This link makes a limb of a robot arm turn about its own length. It joins a servo's crank to a fixed anchor.

- Pivots: two, parallel, 54 mm apart, each an M5 × 16 countersunk screw through a 695 bearing (5 × 13 × 4 mm). Both bearings lie on the same side of the link, flush in their housings, and only their inner rings may be touched.
- Depth from the bearings' faces to the next part: 9.5 mm, and 11 mm behind the screws' ends.
- Obstacles: a 12 mm round boss passes beside the link. At the end of travel its centre is 20.5 mm along from the anchor and 7.9 mm to one side of the line between the pivots. A corner of the anchor's housing then stands 39.6 mm along and 3 mm to the same side. In mid-travel a cover comes within 11.7 mm of that line on the other side, at the link's middle.
- Force at servo stall: 352 N along that line.
- Indoors, 10 to 30 °C; 120 a year.

The boss comes within 7.9 − 6 = 1.9 mm of the line between the pivots, so a straight bar of useful width would hit it. I bow the link away: at mid-length it runs from 0.8 mm on the boss's side to 10 on the other. That clears the boss by 0.8 mm, the housing's corner by 1.3 and the cover by 1.7.

The bow costs strength. At 352 N the middle, 10.8 wide and 8 thick, sees 4 MPa of tension and 10 from the 4.6 mm bow. The bearings lie 6.5 mm off its mid-plane, which adds 20. That makes 34 MPa in all, against about 45 for PLA along its layers, so it is printed flat and solid.

With 0.5 mm bosses, 7.4 mm across, on the inner rings, the link takes 8.5 of the 9.5 mm. The screws end 16 − 3.1 − 4 = 8.9 mm from the bearings' faces, or 9.2 if their heads sink 0.3 into the rings' chamfers, so 1.8 mm of their 11 stays free, more than the 0.35 mm that a screw may be over length. Thin M5 nuts are pressed into the far side, with 4 mm of plastic between nut and ring. The eyes are 14 mm across.

CAD program (build123d, mm):

```python
"""Roll link. The anchor's end is at the origin, and the bearings' faces are at z = -0.5; it is bowed toward -y to pass the boss."""

import math
from build123d import *

NUT_FLATS = {3: 5.5, 4: 7, 5: 8, 8: 13}
NUT_GRIP, NUT_FLOOR = 0.05, 4  # a nut's press fit, and what lies between a pivot's nut and its bearing
BORE = 8
RACE_BOSS = 12
RUN = 0.5
PIN_BORE = 5
PIN_BOSS = 7.4
LIP_T = 1.5
ROLL_LINK = 54
ROLL_LINK_T = 8  # the link is bowed and lies beside its bearings, so its load bends it
PX = (1, 0, 0)
PY = (0, 1, 0)
PZ = (0, 0, 1)
ADD = Mode.ADD
CUT = Mode.SUBTRACT


def polar(r, angle, about=(0, 0)):
    return about[0] + r * math.cos(math.radians(angle)), about[1] + r * math.sin(math.radians(angle))


def spot(frame, *p):
    return (frame * Pos(*p)).position


def way_in(frame, way):
    return spot(frame, *way) - frame.position


ROLL_PIVOTS = [Pos(x, 0, -RUN) * Rot(180, 0, 0) for x in (0, ROLL_LINK)]


def outline(points):
    """A polygon; a third number rounds that corner."""
    area = sum(p[0] * q[1] - q[0] * p[1] for p, q in zip(points, points[1:] + points[:1]))
    with BuildSketch() as s:
        Polygon(*[p[:2] for p in (points if area > 0 else points[::-1])], align=None)
        for p in points:
            if len(p) > 2:
                fillet(s.vertices().sort_by_distance((*p[:2], 0))[0], p[2])
    return s.sketch


def disc(p, r):
    with BuildSketch() as s:
        with Locations(tuple(p)):
            Circle(r)
    return s.sketch


def hexagon(flats):
    return outline([polar(flats / math.sqrt(3), 60 * k) for k in range(6)])


def arched(points):
    """A polygon in which a pair of points (through, to) is an arc."""
    with BuildSketch() as s:
        with BuildLine():
            at = points[0]
            for p in points[1:] + points[:1]:
                if isinstance(p[0], tuple):
                    ThreePointArc(at, *p)
                    at = p[1]
                else:
                    Line(at, p)
                    at = p
        make_face()
    return s.sketch


def prism(axis, start, end, sketch, mode=ADD, frame=Location()):
    """Extrudes a sketch along an axis; its two coordinates are the other axes, in order."""
    start, end = sorted((start, end))
    plane, way = {"X": (Plane.YZ.offset(start), PX), "Y": (Plane.XZ.offset(-start), PY), "Z": (Plane.XY.offset(start), PZ)}[axis]
    return extrude(frame * (plane * sketch), amount=end - start, dir=way_in(frame, way), mode=mode)


def nut_pocket(frame, d, depth):
    """Runs toward -z from the nut's seat: it grips the nut there, and widens to lead it in."""
    tight, wide, grip = NUT_FLATS[d] - NUT_GRIP, NUT_FLATS[d] + 0.5, 0.4 * d
    loft([frame * Pos(0, 0, -z) * hexagon(flats) for z, flats in ((0, tight), (grip, tight), (grip + 0.8, wide), (depth, wide))], ruled=True, mode=CUT)


def pivot_boss(frame, depth, high=LIP_T + RUN, d=BORE, boss=RACE_BOSS):
    """A boss for a bearing's inner ring, and behind it a pocket for an ISO 4035 nut."""
    prism("Z", -high, 0, disc((0, 0), boss / 2), ADD, frame)
    prism("Z", -NUT_FLOOR, 0, disc((0, 0), 1.05 * d / 2), CUT, frame)
    nut_pocket(frame * Pos(0, 0, -NUT_FLOOR), d, depth - NUT_FLOOR)


mid, end = ROLL_LINK / 2, ROLL_LINK
with BuildPart() as link:
    prism("Z", 0, ROLL_LINK_T, arched([(0, 5), ((mid, 0.8), (end, 5)), (end, -6), ((mid, -10), (0, -6))]) + disc((0, 0), 7) + disc((end, 0), 7))
    for frame in ROLL_PIVOTS:
        pivot_boss(frame, RUN + ROLL_LINK_T, RUN, PIN_BORE, PIN_BOSS)

result = link.part
```
